Two of these in each floor robot clamp the ends of a soft air bellows into openings; 60,000 a year are needed. Sizes are in mm, from the face of the wall on the bellows' side.

- Wall: 2 thick, opening 50 x 15 with corner radius 4; round it a rebate 1.9 wide and 0.8 deep.
- Bellows' bead: 1.5 wide, 2.5 thick, lying in the rebate; to be squeezed to 2.0.
- The squeezed bead pushes back with about 60 N (estimate).
- The two clamped walls swing to within 7.9 of each other, tilted 1.9 degrees; the clamps must not meet.
- Suction of 5 kPa must not draw the bead inward.
- Keep the air passage wide. Assembly from the bellows' side only, by hand.

Access is from one side only, so the clamp snaps in. A flange, 53 x 18 mm, stands 1.2 mm off the wall; with the 0.8 rebate that leaves the bead its 2.0 mm. A sleeve of 49.8 x 14.8 goes through the opening and backs the bead against suction.

On each long side a barb, 24 mm wide, stands 0.5 mm past the opening's edge behind the wall. Both share 60 N over 2 x 24 x 0.5 = 24 mm², or 2.5 MPa. Their leading faces slope, and the long sides bend inward as the barbs pass.

Flange and sleeve are about 1.1 mm thick. That leaves a passage of 47.4 x 12.4 at its narrowest. It also leaves about 3.0 mm between two clamps when the walls are closest: 7.9 − 2 x 2.3, less 0.3 for the tilt.

PC-ABS is stiff enough to hold the squeeze and bends once without cracking. It is injection moulded, with a slide under each barb.

The part in FreeCAD (millimetres):

```python
"""Bellows ring."""

import math
import FreeCAD as App
import Part
from FreeCAD import Vector

DRAFT = 1
FINE = 0.75
WALL = 2
RIB = 1.6
ROOT = RIB / 2
SIDES = (1, -1)  # the two long sides, at +y and -y
PLAY = 0.2
THROAT = (50, 15)
THROAT_R = 4
BEAD_W, BEAD_T, BEAD_SQUEEZE, BEAD_SEAT = 1.5, 2.5, 0.5, (1.9, 0.8)  # the rebate that it lies in: width, depth
RING_WALL, RING_BARB = 1.1, (24, 0.5, 1.5)  # a barb's width, height and length
RING_GAP = BEAD_T - BEAD_SQUEEZE - BEAD_SEAT[1]  # between a ring's flange and the wall


def throat(grow=0, z=0):
    """The throat's outline at height z, grown all round."""
    x, y, r = THROAT[0] / 2 - THROAT_R, THROAT[1] / 2 - THROAT_R, THROAT_R + grow
    corners = [Vector(-x, -y, z), Vector(x, -y, z), Vector(x, y, z), Vector(-x, y, z)]
    edges = []
    for k, corner in enumerate(corners):
        turns = [math.radians(180 + 90 * k + t) for t in (0, 45, 90)]
        ways = [Vector(r * math.cos(t), r * math.sin(t), 0) for t in turns]
        edges.append(Part.Arc(*[corner + way for way in ways]).toShape())
        edges.append(Part.LineSegment(corner + ways[2], corners[(k + 1) % 4] + ways[2]).toShape())
    return Part.Wire(edges)


def prism(grow, z0, z1, draft=DRAFT):
    """The throat's outline at z0, drawn to z1 and narrowing on the way."""
    inset = abs(z1 - z0) * math.tan(math.radians(draft))
    return Part.makeLoft([throat(grow, z0), throat(grow - inset, z1)], True, True)


def edges_at(shape, z):
    """The edges that lie level at that height."""
    return [e for e in shape.Edges if abs(e.CenterOfMass.z - z) < 0.001]


def make_bellows_ring():
    """It snaps into the wall's opening, and its flange squeezes a bead of the bellows into the rebate; the wall's face on the bellows' side lies at z = 0, and the bellows toward -z."""
    (wide, high, long), edge, tip = RING_BARB, THROAT[1] / 2, WALL + RING_BARB[2]
    barb = [(edge - RING_WALL, WALL), (edge + high, WALL), (edge + high, WALL + long / 5), (edge - PLAY, tip), (edge - RING_WALL, tip)]

    flange = prism(BEAD_W, -RING_GAP, -RING_GAP - RING_WALL)
    flange = flange.makeFillet(ROOT, edges_at(flange, -RING_GAP - RING_WALL))

    collar = prism(-PLAY / 2, -RING_GAP, tip, FINE)
    collar = collar.makeChamfer(0.3, edges_at(collar, tip))

    barbs = []
    for s in SIDES:
        points = [Vector(-wide / 2, s * y, z) for y, z in barb]
        profile = Part.Face(Part.makePolygon(points + points[:1]))
        barbs.append(profile.extrude(Vector(wide, 0, 0)))

    clamp = flange.fuse(collar).removeSplitter()
    clamp = clamp.multiFuse(barbs).removeSplitter()
    bore = prism(-PLAY / 2 - RING_WALL, -RING_GAP - RING_WALL, tip, FINE)
    return clamp.cut(bore).removeSplitter()


result = make_bellows_ring()
Part.show(result)
```
